The two side plates of a robot's flipper must be held 62 mm apart, face to face, by cross members that all have one design. Each plate is 5 mm thick and has a 3.4 mm hole at each end of a member. Half of the members also serve as the spindle of a plastic roller with a 7.3 mm bore. Two chains, 48 mm apart and centred between the plates, may press on that roller with 320 N together when the flipper lands on an edge. The nearest neighbour is a sprocket 84.5 mm in diameter, whose axis lies 47.4 mm from the member's. Grit gets in, and the flipper comes apart for service. 160 are needed a year.

A plain round post does both duties. I take 7 mm bright bar, whose drawn surface is good enough for the roller to turn on with 0.3 mm of play, so the lathe only faces it to 62 mm, breaks the edges and taps the ends. The nearest sprocket still clears it by 1.7 mm.

Each end has an M3 thread 8 mm deep. An M3 x 12 screw through the 5 mm plate uses 7 mm of it.

The chains press 7 mm inside each plate, so the bending moment is 160 N x 7 mm = 1.1 N m. At the tapped section, 7 mm outside and 3 mm inside, that gives about 34 MPa, which is little for steel. I choose stainless 303 because it cuts and taps freely and needs no plating, which would wear off under a gritty roller.

CAD program (build123d, mm):

```python
"""Post."""

from build123d import *

PITCH = {2: 0.4, 3: 0.5, 4: 0.7, 5: 0.8, 6: 1}
POST_THREAD_L = 8
LEAD_IN = 0.4
POST_D, POST_L = 7, 62
HANGING = (Align.CENTER, Align.CENTER, Align.MAX)


def beneath(points, z):
    return [Pos(x, y, z) * Rot(180, 0, 0) for x, y in points]


def drill(places, d, depth):
    with Locations(*places):
        Cylinder(d / 2, depth, align=HANGING, mode=Mode.SUBTRACT)


def tap(places, d, depth):
    """A blind thread; its drill goes three pitches deeper."""
    drill(places, d, depth)
    drill(places, d - PITCH[d], depth + 3 * PITCH[d])


def half_section(points):
    """The half section (r, z) of a round piece, to be revolved about z."""
    with BuildSketch(Plane.XZ) as section:
        Polygon(*points, align=None)
    return section.sketch


def shaft_profile(steps, end):
    """(r, z) along a shaft whose steps are (diameter, from z), with a lead-in at both ends."""
    points = [p for (d, z), (_, to) in zip(steps, steps[1:] + [(0, end)]) for p in ((d / 2, z), (d / 2, to))]
    (r0, z0), (r1, z1) = points[0], points[-1]
    return [(r0 - LEAD_IN, z0), (r0, z0 + LEAD_IN), *points[1:-1], (r1, z1 - LEAD_IN), (r1 - LEAD_IN, z1)]


def solid_section(profile):
    return half_section([(0, profile[0][1]), *profile, (0, profile[-1][1])])


POST_PROFILE = shaft_profile([(POST_D, -POST_L / 2)], POST_L / 2)

with BuildPart() as post:
    revolve(solid_section(POST_PROFILE))
    tap([Pos(0, 0, POST_L / 2), *beneath([(0, 0)], -POST_L / 2)], 3, POST_THREAD_L)

result = post.part
```
